When a welding robot's waist overruns, a lug under its turret strikes this part, which slides up to 19° either way round a ring-shaped well and squeezes a buffer on that side. Heights count from the well's flat floor and radii from the waist's axis: the lug's underside passes at 37 mm, between radii 130 and 152, the buffers fill radii 124 to 152 up to 30 mm and their end faces lie 11° to each side of the middle, a fixed keeper plate covers the part from 30 to 35 mm high inside radius 129, and the turret turns 54 mm above the floor, but only 46 inside radius 128, where its pinion room hangs down. The well is free from radius 116 to 152; the blow reaches 21 kN, and 300 pieces a year are wanted.

The blow lands high and the buffer pushes back low, so the piece needs a finger for the lug, broad ends for the buffers and something to keep it from tipping.

It is sawn from 30 × 50 flat bar of quenched 42CrMo4, with ends slanted at 11° so that they meet the buffers flat. Milling leaves a finger 14 wide and 19 deep, rising from 35 to 50. The lug overlaps its top 13 mm. 21 kN acting 8.5 above the finger's root makes 179 N m on 621 mm³, or 288 MPa: mild steel would yield, this steel does not.

The inner ledge is milled to 29.5 and runs 0.5 under the keeper. The shoulders beside the finger stand at 35, 2 under the passing lug. Keeper and lug together hold the dog down.

The model, in OpenSCAD:

```openscad
// Stop dog.

$fn = 96;

DECK_Z = [100, 108];
DOG_ANGLE = 11;
DOG_R = 119;
DOG_BAR = [30, 50];
FINGER_R = 130;
FINGER_T = 14;
KEEPER_Z = 138;
KEEPER_T = 5;
eps = 0.01;

// The room that one feature takes, below its top.
module recess(top, floor, at, size, r) {
    translate([at[0], at[1], floor])
        linear_extrude(top - floor + eps)
            offset(r = r)
                square([size[0] - 2 * r, size[1] - 2 * r], center = true);
}

module stop_dog_blank() {
    linear_extrude(DOG_BAR[1])
        polygon([
            for (side = [-1, 1])
                for (r = side < 0 ? [DOG_R, DOG_R + DOG_BAR[0]] : [DOG_R + DOG_BAR[0], DOG_R])
                    [r, side * r * tan(DOG_ANGLE)]
        ]);
}

difference() {
    stop_dog_blank();

    // shoulders
    for (side = [-1, 1])
        recess(DOG_BAR[1], KEEPER_Z + KEEPER_T - DECK_Z[1],
               [DOG_R + DOG_BAR[0] / 2, side * (FINGER_T + 28) / 2], [48, 28], 7.5);

    // ledge
    recess(DOG_BAR[1], KEEPER_Z - 0.5 - DECK_Z[1], [FINGER_R - 10, 0], [20, 72], 7.5);
}
```
